This part closes the front of a servo motor, bolts it to a machine and carries the front shaft bearing; 20,000 are needed a year. Measured rearward from the 60 mm square mounting face and seen from behind, the machine takes a 50 h7 pilot 3 mm high and four M5 screws on a 70 mm circle at 45°, while the motor body starts at 7 mm with a 54 mm bore, a 1 mm O-ring, four M3 cap screws on a 61.5 mm circle at 32° and every 90° on, heads below the mounting face, and a 2 mm dowel on that circle at 148°, standing out 3.5 mm. The 32 x 9 mm bearing sits from 5.5 to 14.5 mm, behind a 2.5 mm retainer and a bevelled 32 x 1.2 mm circlip, and brings 246 N across and 135 N along the axis at about 95 °C; the winding needs everything ahead of 16.5 mm, or 13 mm beyond a radius of 20 mm.

The flange must align pilot, bearing and body on one axis and lead heat to the machine. I die-cast it in A380 and turn the faces that locate, among them the 49.99 mm pilot, the 31.98 mm bearing seat and the spigot with its O-ring groove.

The plate is 7 mm thick at the screws. Ring pockets from both sides leave a 2.8 mm web, which keeps the casting's walls even, and eight ribs cross the pockets to tie hub and rim together. The circlip groove lies level with the web, where there is metal behind it.

The bearing is pushed in from the front against a lip of 27 mm bore, 1.2 mm thick. The hub ends at 15.7 mm with a 1.5 mm chamfer, clear of the winding.

The M3 heads are 3 mm high, so their counterbores are 3.5 mm deep. They stand 13° from the mounting holes, which leaves at least 2.5 mm of metal between the two.

CAD program (build123d, mm):

```python
"""Front flange."""

import math
from build123d import *

FRAME = 60
HOUSING_AT = 7
TIE_CIRCLE = 61.5
TIE_ANGLE = 32
TIE_HOLE, TIE_SINK, TIE_SINK_DEPTH = 3.4, 5.8, 3.5
DOWEL_OUT = 3.5
DOWEL_HOLE = 2.1
STOCK = 0.4  # left on cast faces that are machined
LEAD_IN, CAST_BLEND = 0.3, 0.5
DRILL_POINT = 118
FLANGE_R, FLANGE_DRAFT = 5, 1.5
PILOT, PILOT_HEIGHT = 49.99, 3
MOUNT_CIRCLE, MOUNT_HOLE, MOUNT_CHAMFER = 70, 5.5, 0.4
MOUNT_CORE = 4.9
POCKET_IN, POCKET_OUT = 36, 46.6
RIBS, RIB_WIDTH, RIB_DROP = 8, 2.2, 0.6
FLANGE_WALL, FLANGE_HUB, FLANGE_HUB_END, FLANGE_LIP = 3, 37, 15.7, 27
HUB_CHAMFER = 1.5  # keeps the hub 2.4 from the coils' ends
BACK_RIB_END = 8
FRONT_SPIGOT = 54
SPIGOT_LENGTH, SPIGOT_WALL, SPIGOT_PLAY = 4, 2.6, 0.04
GROOVE_DEPTH = 0.8
GROOVE_WIDTH = 1.5
GROOVE_LAND = 1.1
FRONT_BEARING = (15, 32, 9, 20.4)  # 6002
FRONT_SEAT = FRONT_BEARING[1] - 0.02  # N7; with the k5 journal it takes 11 um of the C3 bearing's 18
FRONT_BEARING_AT = 5.5
FRONT_BEARING_END = FRONT_BEARING_AT + FRONT_BEARING[2]
RETAINER_AT = 3
BORE_CLIP_T = 1.2
CLIP_BEVEL, CLIP_BEVEL_FROM, BORE_CLIP_GROOVE, BORE_CLIP_GROOVE_END = 15, 31.6, 34.6, RETAINER_AT + 0.3  # takes up +0.12 to -0.09


def slope(degrees):
    return math.tan(math.radians(degrees))


def polar(radius, degrees):
    return radius * math.cos(math.radians(degrees)), radius * math.sin(math.radians(degrees))


TIE_HOLES = [polar(TIE_CIRCLE / 2, TIE_ANGLE + 90 * k) for k in range(4)]
DOWEL_AT = polar(TIE_CIRCLE / 2, 180 - TIE_ANGLE)
MOUNT_HOLES = [polar(MOUNT_CIRCLE / 2, 45 + 90 * k) for k in range(4)]


def half_section(points):
    """A face for revolving about z, from (radius, z) corners."""
    with BuildSketch(Plane.XZ) as section:
        with BuildLine():
            Polyline(*points, close=True)
        make_face()
    return section.sketch.face()


def dowel_hole():
    """A shield's blind hole for its dowel, from z = 0 down, with a lead-in."""
    r, depth = DOWEL_HOLE / 2, DOWEL_OUT + 0.5
    with BuildPart() as hole:
        revolve(half_section([(0, 0), (r + LEAD_IN, 0), (r, -LEAD_IN), (r, -depth), (0, -depth - r / slope(DRILL_POINT / 2))]), Axis.Z)
    return hole.part


def spigot_profile(bore, face, way):
    """(radius, z) along a spigot that stands on z = face, from its tip to its root."""
    r, tip = (bore - SPIGOT_PLAY) / 2, face + way * SPIGOT_LENGTH
    near, far, floor = tip - way * GROOVE_LAND, tip - way * (GROOVE_LAND + GROOVE_WIDTH), bore / 2 - GROOVE_DEPTH
    return [(r - LEAD_IN, tip), (r, tip - way * LEAD_IN), (r, near), (floor, near), (floor, far), (r, far), (r, face)]


def rim(builder, radius, z):
    """The round edge at this radius and z."""
    return builder.edges().filter_by(GeomType.CIRCLE).sort_by_distance((radius, 0, z))[0]


def flip(at=(0, 0, 0)):
    """A place whose z points forward."""
    return Location(at, (0, 180, 0))


def flange_core():
    """The cored bearing bore."""
    mouth, floor, lip = FRONT_BEARING[1] / 2 - 0.25, FRONT_BEARING_END - STOCK, FLANGE_LIP / 2
    with BuildPart() as core:
        revolve(half_section([(0, -PILOT_HEIGHT), (mouth, -PILOT_HEIGHT), (mouth - 0.5, floor), (lip + 0.1, floor), (lip, FLANGE_HUB_END), (0, FLANGE_HUB_END)]), Axis.Z)
        fillet(rim(core, mouth - 0.5, floor), CAST_BLEND)
    return core.part


def flange_casting():
    front, back, tip = -PILOT_HEIGHT, HOUSING_AT + STOCK, HOUSING_AT + SPIGOT_LENGTH
    pilot, spigot, hub = PILOT / 2 + STOCK, FRONT_SPIGOT / 2 + STOCK, FLANGE_HUB / 2
    inside = FRONT_SPIGOT / 2 - SPIGOT_WALL
    with BuildPart() as flange:
        with BuildSketch(Plane.XY.offset(-STOCK)):
            RectangleRounded(FRAME, FRAME, FLANGE_R)
        extrude(amount=back + STOCK, taper=FLANGE_DRAFT)
        revolve(half_section([(0, front), (pilot - 0.1, front), (pilot + 0.1, 0), (spigot + 0.1, HOUSING_AT), (spigot - 0.1, tip),
                              (hub, tip), (hub - 0.2, FLANGE_HUB_END - HUB_CHAMFER), (hub - 0.2 - HUB_CHAMFER, FLANGE_HUB_END), (0, FLANGE_HUB_END)]), Axis.Z)
        fillet(flange.edges(Select.NEW), CAST_BLEND)
        # ring pockets, front and back
        face_pocket = half_section([(POCKET_IN / 2, front), (POCKET_OUT / 2, front), (POCKET_OUT / 2 - 0.3, 0.2), (POCKET_IN / 2 + 0.3, 0.2)])
        revolve(face_pocket.fillet_2d(0.7, face_pocket.vertices().group_by(Axis.Z)[-1]), Axis.Z, mode=Mode.SUBTRACT)
        back_pocket = half_section([(hub, tip), (inside, tip), (inside - 0.45, FLANGE_WALL), (hub + 0.45, FLANGE_WALL)])
        revolve(back_pocket.fillet_2d(1, back_pocket.vertices().group_by(Axis.Z)[0]), Axis.Z, mode=Mode.SUBTRACT)
        # ribs across both pockets
        with BuildPart(mode=Mode.PRIVATE) as rib:
            with BuildSketch(Plane.YZ.offset(POCKET_IN / 2 - 0.5)) as section:
                w = RIB_WIDTH / 2
                Polygon((w - 0.15, front + RIB_DROP), (w + 0.25, 1.5), (w - 0.15, BACK_RIB_END), (0.15 - w, BACK_RIB_END), (-w - 0.25, 1.5), (0.15 - w, front + RIB_DROP), align=None)
                fillet(section.vertices().group_by(Axis.Y)[0] + section.vertices().group_by(Axis.Y)[-1], 0.7)
            extrude(amount=inside - POCKET_IN / 2 + 0.55)
        with PolarLocations(0, RIBS, 180 / RIBS):
            add(rib.part)
        fillet(flange.edges(Select.NEW), CAST_BLEND)
        add(flange_core(), mode=Mode.SUBTRACT)
        with Locations(*[(x, y, HOUSING_AT / 2) for x, y in MOUNT_HOLES]):
            Cone(MOUNT_CORE / 2 - 0.35, MOUNT_CORE / 2, back + STOCK, mode=Mode.SUBTRACT)
    return flange.part


PILOT_PROFILE = [(PILOT / 2 - LEAD_IN, -PILOT_HEIGHT), (PILOT / 2, LEAD_IN - PILOT_HEIGHT), (PILOT / 2, 0)]
SEAT_PROFILE = [(FRONT_SEAT / 2 + LEAD_IN, -PILOT_HEIGHT), (FRONT_SEAT / 2, LEAD_IN - PILOT_HEIGHT), (FRONT_SEAT / 2, FRONT_BEARING_END)]
FRONT_SPIGOT_PROFILE = spigot_profile(FRONT_SPIGOT, HOUSING_AT, 1)
CLIP_FLANK = [(d / 2, RETAINER_AT - BORE_CLIP_T + (d - CLIP_BEVEL_FROM) / 2 * slope(CLIP_BEVEL)) for d in (CLIP_BEVEL_FROM, BORE_CLIP_GROOVE)]

with BuildPart() as flange:
    add(flange_casting())
    # turned: mounting face and pilot, joint face and spigot, bearing seat, circlip groove
    revolve(half_section([*PILOT_PROFILE, (FRAME, 0), (FRAME, -PILOT_HEIGHT)]), Axis.Z, mode=Mode.SUBTRACT)
    revolve(half_section([*FRONT_SPIGOT_PROFILE, (FRAME, HOUSING_AT), (FRAME, HOUSING_AT + SPIGOT_LENGTH)]), Axis.Z, mode=Mode.SUBTRACT)
    revolve(half_section([*SEAT_PROFILE, (0, FRONT_BEARING_END), (0, -PILOT_HEIGHT)]), Axis.Z, mode=Mode.SUBTRACT)
    revolve(half_section([*CLIP_FLANK, *[(r, BORE_CLIP_GROOVE_END) for r, _ in CLIP_FLANK[::-1]]]), Axis.Z, mode=Mode.SUBTRACT)
    with Locations(*[flip((x, y, 0)) for x, y in MOUNT_HOLES]):
        CounterSinkHole(MOUNT_HOLE / 2, MOUNT_HOLE / 2 + MOUNT_CHAMFER, HOUSING_AT + 1, 90)
    with Locations(*[flip((x, y, 0)) for x, y in TIE_HOLES]):
        CounterBoreHole(TIE_HOLE / 2, TIE_SINK / 2, TIE_SINK_DEPTH, HOUSING_AT + 1)
    with Locations((*DOWEL_AT, HOUSING_AT)):
        add(dowel_hole(), mode=Mode.SUBTRACT)

result = flange.part
```
